- Covers a milled pocket under the frame of a satellite gripper. Two are needed a year.
- Datum: middle of the frame's slanted face, which is flat, 56 mm long and 56 mm wide.
- Pocket mouth: 34 mm wide, centred; lengthwise it runs from 23.8 mm on one side of the datum to 24.8 mm on the other.
- Threads: four M2, 4.2 mm deep, at 18 mm lengthwise and 22.5 mm sideways from the datum.
- It must not stand over the face's edges.
- Carries only its own weight, under launch vibration.

With no load but its own, this is a flat sheet part: 5052, 1.5 mm thick, laser-cut with no bends. It measures 52 × 54 mm, which stays inside the face and laps the pocket's ends by at least 1.2 mm and its sides by 10 mm. The corners have a 2 mm radius.

Four 2.4 mm holes match the threads. An M2 × 5 screw then reaches 3.5 mm into the frame and doesn't touch the bottom of its 4.2 mm thread. A 2 mm hole in the middle is enough to let the pocket's air out at launch. Nothing else has to pass through the cover, and a window of 24 × 20 mm there would leave about 30% of the pocket's mouth uncovered. The cover weighs about 11 g, so four M2 screws are ample when it is shaken.

CAD program (OpenSCAD, mm):

```openscad
// Right keel cover.

$fn = 96;

eps = 0.01;

clear_2 = 2.4;
frame_half = 28;
// the cover's length, and its screws' distance lengthwise from the middle
keel_length = 52;
keel_screw = 18;
slope_cover_thick = 1.5;
slope_screw_row = 22.5;
keel_vent = 2;
corner_r = 2;

module drilled(d, depth) {
    translate([0, 0, -depth - eps])
        cylinder(d = d, h = depth + 2 * eps);
}

module slope_screws(z = 0) {
    for (way = [-1, 1], side = [-1, 1])
        translate([way * keel_screw, side * slope_screw_row, z])
            children();
}

difference() {
    linear_extrude(slope_cover_thick)
        difference() {
            offset(r = corner_r)
                square([keel_length - 2 * corner_r, 2 * frame_half - 2 - 2 * corner_r], center = true);
            circle(d = keel_vent);  // lets the pocket's air out
        }
    slope_screws(slope_cover_thick)
        drilled(clear_2, slope_cover_thick);
}
```
